Cables rise through the middle of a robot's first joint, and the gear grease around them must stay out. Your part is the fixed standpipe between the two.

Take the base's upper face as zero height. The base has a 68 mm bore there, through a 24 mm iron floor; the pipe is fixed in it. A 70 x 90 x 10 lip seal turns round the pipe with the turret, at heights of 208 to 218 mm. Between base and seal, a hollow gear shaft with a 76 mm bore spins round the pipe at up to about 800 rpm.

The cable bundle is 30 mm thick and twists by up to 180° each way. The turret turns at 140°/s. One per robot, so 150 a year.

The seal wants a hard, smooth, round track, and the fixing must be grease-tight without screws. A steel pipe pressed into the base gives both. It is turned from C45 tube. Untreated, that has only about 200 HB, too soft for the lip, so the seal's track is induction-hardened to at least 45 HRC. Then the track and the press fit are ground.

The outside is 70 mm, which suits the seal and leaves 3 mm all round inside the spinning shaft. The bore is 60 mm, twice the bundle's thickness, so the cables can twist freely. Both ends of the bore have 1.5 mm chamfers to spare their jackets.

The foot is 68.08 mm over 26 mm of length, 0.08 mm tight in the base. Even if the iron did not yield at all, the squeeze would be roughly 0.08 / 68 x 210,000 = 247 MPa, and under 300 MPa at the pipe's bore, which C45 bears. The small step up to 70 mm rests on the base's face and sets the height.

The top ends at 224 mm, 6 mm above the seal. Its outer chamfer leads the lip on, so it is 2 mm deep over 4 mm of height: it starts at 66 mm, slopes by about 27° and ends 2 mm above the seal. A plain 1 mm chamfer at 45° would start at 68 mm, where a 70 mm seal wants 66 mm or less and a slope of 15 to 30°, or the lip may be cut.

CAD program (CadQuery, mm):

```python
"""Cable sleeve. The brief's zero height, the base's upper face, is z = 222 here."""

import cadquery as cq

TIGHT = 0.01

J1_FACE = 222
SLEEVE_D, SLEEVE_SEAT, SLEEVE_BORE, SLEEVE_ZS = 70, 68, 60, (196, 446)

SLEEVE_FOOT = SLEEVE_SEAT + 8 * TIGHT
LIP_LEAD = [(SLEEVE_D / 2, SLEEVE_ZS[1] - 4), (SLEEVE_D / 2 - 2, SLEEVE_ZS[1])]  # the top's outer chamfer, gentle enough for the seal's lip
SLEEVE_PROFILE = [
    (SLEEVE_FOOT / 2 - 1, SLEEVE_ZS[0]),
    (SLEEVE_FOOT / 2, SLEEVE_ZS[0] + 1),
    (SLEEVE_FOOT / 2, J1_FACE),
    (SLEEVE_D / 2, J1_FACE),
    *LIP_LEAD,
    (SLEEVE_BORE / 2 + 1.5, SLEEVE_ZS[1]),
    (SLEEVE_BORE / 2, SLEEVE_ZS[1] - 1.5),
    (SLEEVE_BORE / 2, SLEEVE_ZS[0] + 1.5),
    (SLEEVE_BORE / 2 + 1.5, SLEEVE_ZS[0]),
]

result = cq.Workplane("XZ").polyline(SLEEVE_PROFILE).close().revolve(360, (0, 0, 0), (0, 1, 0))
```
